- Presses ice cream out of a horizontal freezing cylinder when the outlet valve opens. A portion leaves at 20 mL/s.
- Datum: cylinder axis, distances from its mouth inward. Bore 100 mm, stainless.
- Outlet port: 20 mm across, centred 37 mm below the axis, its mouth at 4 mm.
- Shaft: 14 mm square from 5.5 to 80.2 mm, where a shoulder begins; a 12 mm round nose in front.
- The nose turns in a bush whose flange face stands at 5 mm. The shaft floats 0.5 mm each way.
- Scraper blades begin at 84 mm.
- 175 rpm, clockwise seen from the mouth; up to 52 N m if the ice cream jams, 90 N m at a start against a frozen charge.
- About −7 °C, food contact, taken off by hand every day and washed.
- 300 a year.

Stiff ice cream has to be pushed forward, not just stirred, so this is a full right-hand screw flight on a closed core. Acetal suits food and cold, and does no harm if it touches the steel bore.

The flight is 98.5 mm across, 0.75 mm clear of the wall. The 60 mm core leaves a channel between radii 30 and 49 mm, and the port covers 27 to 47 mm, so the channel feeds straight into it. Two turns of 36 mm pitch with a 6 mm flight sweep π/4 × (98.5² − 60²) × 30 = 0.14 litre a turn. That is far above the portion's flow, which leaves room for slip.

A 14.2 mm square bore slides off the shaft by hand. All 90 N m would press its flats with about 90,000 / (4 × 3.5 × 4.67 × 74.5) = 18 MPa. Pressing the ice cream forward thrusts the worm back on the shaft's shoulder; a 24 mm hub, 2.5 mm long, stops it at the bush if it slides forward.

It is turned from rod, and the helix is cut on the lathe. Both ends of the flight are milled back from their feather edge, which would chip. Both roots of the flight have a 3 mm radius, because ice cream could stay behind in square corners after washing.

The model, in CadQuery:

```python
"""Beater worm. z runs inward along the axis from the front of the flight, which stands 8 mm inside the cylinder's mouth."""

import cadquery as cq

BEATER_FLATS = 14
BEATER_SHOULDER = 5.5
WORM_D, WORM_CORE, WORM_PITCH, WORM_FLIGHT, WORM_TURNS, WORM_Y, WORM_HUB = 98.5, 60, 36, 6, 2, 8, 24
WORM_L, WORM_SQUARE = WORM_PITCH * WORM_TURNS, BEATER_FLATS + 0.2
WORM_ROOT_R = 3  # where the flight meets the core, so that ice cream washes out
TRIM_W, TRIM_L, TRIM_ANGLE = 20, 30, 15  # each end of the flight is cut back from its feather edge


def worm_blank():
    """The worm before its helix is cut. Its hub stops it at the bush in front."""
    hub = cq.Workplane("XY").circle(WORM_HUB / 2).extrude(-(WORM_Y - BEATER_SHOULDER))
    return cq.Workplane("XY").circle(WORM_D / 2).extrude(WORM_L).union(hub)


front_trim = (
    cq.Workplane("XY")
    .center((WORM_CORE + TRIM_W) / 2 + 0.2, -TRIM_L / 2)
    .slot2D(TRIM_L + TRIM_W, TRIM_W, 90)
    .extrude(WORM_FLIGHT)
    .rotate((0, 0, 0), (0, 0, 1), -TRIM_ANGLE)
)
back_trim = front_trim.rotate((0, 0, 0), (1, 0, 0), 180).translate((0, 0, WORM_L))

core, beyond, width = WORM_CORE / 2, WORM_D / 2 + 1, WORM_PITCH - WORM_FLIGHT
profile = (
    cq.Sketch()
    .polygon([(core, 0), (beyond, 0), (beyond, width), (core, width), (core, 0)])
    .vertices("<X")
    .fillet(WORM_ROOT_R)
    .reset()
)
helix = cq.Wire.makeHelix(WORM_PITCH, WORM_PITCH, core)
channel = cq.Workplane("XZ").placeSketch(profile).sweep(helix, isFrenet=True)

part = worm_blank()
for k in range(-2, WORM_TURNS + 1):
    part = part.cut(channel.translate((0, 0, WORM_FLIGHT / 2 + k * WORM_PITCH)))
part = part.cut(front_trim).cut(back_trim)
part = part.cut(cq.Workplane("XY").rect(WORM_SQUARE, WORM_SQUARE).extrude(WORM_L, both=True))

result = part
```
